A cable opening in a 38 mm floor panel needs a surround that lines the cut edge and carries two brush rails. All positions are from the opening's centre. The panel's cutout is 218 x 156 mm with 7 mm corners, plus 22 mm round reliefs centred at ±80, ±71.5 mm. Four countersunk screws with 8.4 mm heads sit at ±120, ±78.5 mm.

The rails lie along the long sides, backs 73.5 mm from the centre at the top. Each is 200 mm long and 33.5 mm high; its 1.6 mm back plate stands 2.3 mm clear above jaws that reach 9 mm inward. Two 3.5 mm pan-head screws, heads 6.6 x 2.9 mm, enter each from outside at ±80 mm, 13.7 mm below its top. The brushes are 207.5 mm long and must be kept from sliding out.

Leave an opening of at least 170 x 113 mm, of which bent bristles take 23 mm of the width, rise 5 mm at most and seat a later cover. Cables pull with 100 N; static must drain. Yearly need: 20,000.

One injection moulding in flame-retardant, static dissipative PP combines flange, ledge and skirt at this volume. PP keeps it cheap, but the rim is not fit for rolling loads.

The 260 x 203 mm flange is 3 mm thick and sinks the screw heads. A 4 mm recess seats the cover, above a ledge with a 190 x 125 mm opening.

The skirt is 209 x 147 mm inside at the ledge, leaving the brushes about 1 mm at each end. It hangs 38 mm, covering the whole cut edge. One degree of draft on both faces thins it to 1.7 mm at the foot.

Under the ledge, a 2 mm high bead forms a 2 mm groove for each rail's back plate, so the rail cannot tip inward. A 4.5 mm lip keeps cables off each rail's top jaw.

Pairs of ribs outside guard the rail screws' heads and fit the panel's reliefs. Side pins form the rail-screw holes. The opening's upper edges are rounded to 1 mm.

The model, in CadQuery:

```python
"""Frame."""

from math import radians, tan
import cadquery as cq

SHEET_T = 0.5
CORE_T = 36
LAMINATE_T = 1.5
TILE_T = SHEET_T + CORE_T + LAMINATE_T
SCREW_PITCH = (240, 157)
SCREW_HEAD = 8.4
SCREW_HOLE = 5
WALL, DRAFT, EDGE_R = 3, 1, 1
FLANGE_L, FLANGE_W, FLANGE_R = 260, 203, 8
RECESS_L, RECESS_W, RECESS_R, RECESS_DEPTH = 208, 143, 5, 4  # seats a blanking cover
OPENING_L, OPENING_W, OPENING_R = 190, 125, 3
FIELD_L, FIELD_W, FIELD_DEPTH, FIELD_PITCH = 185, 16, 0.4, 172  # sunk name fields
GUARD_T, GUARD_H, GUARD_PITCH = 1.8, 4.5, 127.4  # lips under the ledge, which keep cables off the rails
SKIRT_L, SKIRT_W, SKIRT_R = 209, 147, 2.5  # inside, under the ledge
SKIRT_H, ROOT_R, FOOT_R = TILE_T, 0.8, 0.7  # covers the whole cut edge
RIB_T, RIB_W, RIB_PITCH, RIB_DRAFT = 1.5, 4.5, 11, 0.5  # guard the rail screws' heads
BEAD_T, BEAD_H, GROOVE = 1.6, 2, 2  # the groove takes the rail's top rib
LEDGE_Z = -RECESS_DEPTH  # underside of the ledge
RAIL_L = 200
RAIL_R = 0.4
RAIL_SCREW_PITCH, RAIL_SCREW_DROP = 160, 13.7
RAIL_HOLE = 4.2
SEAT_D = 7.5
RAIL_SCREW_Z = LEDGE_Z - RAIL_SCREW_DROP
SEAT_Y = SKIRT_W / 2 + 2.6  # flat seat under the screw head


def rounded_rect(length, width, radius):
    return cq.Sketch().rect(length, width).vertices().fillet(radius)


def facing_down(z):
    return cq.Workplane(cq.Plane(origin=(0, 0, z), xDir=(1, 0, 0), normal=(0, 0, -1)))


flare = (SKIRT_H + LEDGE_Z) * tan(radians(DRAFT))

# Flange, and the skirt that hangs from it
flange = (
    cq.Workplane("XY")
    .placeSketch(rounded_rect(FLANGE_L, FLANGE_W, FLANGE_R))
    .extrude(WALL, taper=DRAFT)
)
skirt = (
    facing_down(0)
    .placeSketch(rounded_rect(SKIRT_L + 2 * WALL, SKIRT_W + 2 * WALL, SKIRT_R + WALL))
    .extrude(SKIRT_H, taper=DRAFT)
)
cavity = (
    cq.Workplane("XY", origin=(0, 0, -SKIRT_H))
    .placeSketch(rounded_rect(SKIRT_L + 2 * flare, SKIRT_W + 2 * flare, SKIRT_R + flare))
    .extrude(SKIRT_H + LEDGE_Z, taper=DRAFT)
)
frame = flange.union(skirt).cut(cavity)
frame = frame.faces("<Z").edges().fillet(FOOT_R)
frame = frame.faces("|Z").faces(">Z[1]").edges().fillet(RAIL_R)
frame = frame.edges(
    cq.selectors.BoxSelector(
        (-SKIRT_L / 2 - 2 * WALL, -SKIRT_W / 2 - 2 * WALL, -0.1),
        (SKIRT_L / 2 + 2 * WALL, SKIRT_W / 2 + 2 * WALL, 0.1),
    )
).fillet(ROOT_R)

# A pair of ribs beside each rail screw
ribs = (
    facing_down(0)
    .pushPoints(
        [
            (x + dx, y)
            for x in (-RAIL_SCREW_PITCH / 2, RAIL_SCREW_PITCH / 2)
            for dx in (-RIB_PITCH / 2, RIB_PITCH / 2)
            for y in (-(SKIRT_W + WALL + RIB_W) / 2, (SKIRT_W + WALL + RIB_W) / 2)
        ]
    )
    .rect(RIB_T, RIB_W)
    .extrude(SKIRT_H - WALL, taper=RIB_DRAFT)
)
frame = frame.union(ribs)

# Cover recess and cable opening, with the upper edges rounded
recess = (
    facing_down(WALL)
    .placeSketch(rounded_rect(RECESS_L, RECESS_W, RECESS_R))
    .extrude(RECESS_DEPTH, taper=DRAFT)
)
opening = (
    facing_down(LEDGE_Z + WALL)
    .placeSketch(rounded_rect(OPENING_L, OPENING_W, OPENING_R))
    .extrude(WALL, taper=DRAFT)
)
frame = frame.cut(recess).cut(opening)
frame = frame.faces("+Z").edges().fillet(EDGE_R)

# Name fields, with sloping edges
fields = (
    facing_down(WALL)
    .rarray(1, FIELD_PITCH, 1, 2)
    .rect(FIELD_L, FIELD_W)
    .extrude(FIELD_DEPTH, taper=45)
)
frame = frame.cut(fields)

# Beads that catch the rails' top ribs
beads = (
    facing_down(LEDGE_Z)
    .rarray(1, SKIRT_W - 2 * GROOVE - BEAD_T, 1, 2)
    .rect(OPENING_L, BEAD_T)
    .extrude(BEAD_H, taper=DRAFT)
)
frame = frame.union(beads)

# Guards in front of the rails' top jaws
guards = (
    facing_down(LEDGE_Z)
    .rarray(1, GUARD_PITCH, 1, 2)
    .rect(RAIL_L, GUARD_T)
    .extrude(GUARD_H, taper=DRAFT)
    .faces("<Z")
    .edges("|X")
    .fillet(FOOT_R)
)
frame = frame.union(guards)

# Screw holes
frame = (
    frame.faces(">Z")
    .workplane(origin=(0, 0, 0))
    .rarray(*SCREW_PITCH, 2, 2)
    .cskHole(SCREW_HOLE, SCREW_HEAD, 90, depth=WALL)
)
for side in (1, -1):
    seats = cq.Workplane(
        cq.Plane(origin=(0, side * SEAT_Y, RAIL_SCREW_Z), xDir=(1, 0, 0), normal=(0, side, 0))
    ).rarray(RAIL_SCREW_PITCH, 1, 2, 1)
    frame = frame.cut(seats.circle(RAIL_HOLE / 2).extrude(-WALL))
    frame = frame.cut(seats.circle(SEAT_D / 2).extrude(1))

result = frame
```
